Please design the flap that sets the pressure in our plasma etch chamber. It turns in the pumping line, in an 80 mm round bore through an aluminium body that is heated to 80 °C.

A 9.9 mm shaft crosses the bore on its diameter. Over the width of the bore the shaft is cut to a flat, 0.95 mm below its axis, with two M3 threads 20 mm either side of the bore's centre. The flap should turn about its own middle plane.

It swings 90° at 90° per second, and the motor can give 0.4 N m. It need not seal, since a gate valve below does that, but when shut it should leave less than 2% of the bore open. It must never touch the wall. The pressure across it is at most 200 mTorr.

The gas is CHF3, CF4, oxygen and their by-products. Quantity: 200 a year.

Pressure hardly loads this part: 27 Pa on an 80 mm circle is 0.13 N. Clearance and corrosion decide the design.

It is a plain disc, laser-cut from 1.9 mm 316L sheet, which stands up to the fluorinated gases without a coating that could flake. Lying on a flat 0.95 mm below the axis, a 1.9 mm sheet has its middle plane exactly on the axis.

The diameter is 79.4 mm, so 0.3 mm stays free all round once the disc is centred. When shut, that leaves 1 - (79.4 / 80)² = 1.5% of the bore open. While it turns, the edge's corners swing out by only 0.01 mm more than the radius. Heat does no harm, because the aluminium bore grows more than the steel disc.

Two 3.4 mm holes, 20 mm either side of the centre, take the M3 screws into the shaft. They let the disc shift by (3.4 - 3) / 2 = 0.2 mm, which would leave only 0.1 mm free on one side. So centre it in the shut bore with strips of 0.25 mm shim before the screws are tightened.

The model, in OpenSCAD:

```openscad
// Throttle disc.

$fn = 96;

THIN = 1.9;
THROTTLE_BORE = 80;
DISC_T = THIN;
DISC_SCREW_X = 20;
CLEARANCE_3 = 3.4;  // M3 clearance hole
eps = 0.01;

module throttle_disc() {
    difference() {
        cylinder(r = THROTTLE_BORE / 2 - 0.3, h = DISC_T, center = true, $fn = 256);
        for (s = [-1, 1])
            translate([s * DISC_SCREW_X, 0, 0])
                cylinder(d = CLEARANCE_3, h = DISC_T + 2 * eps, center = true);
    }
}

throttle_disc();
```
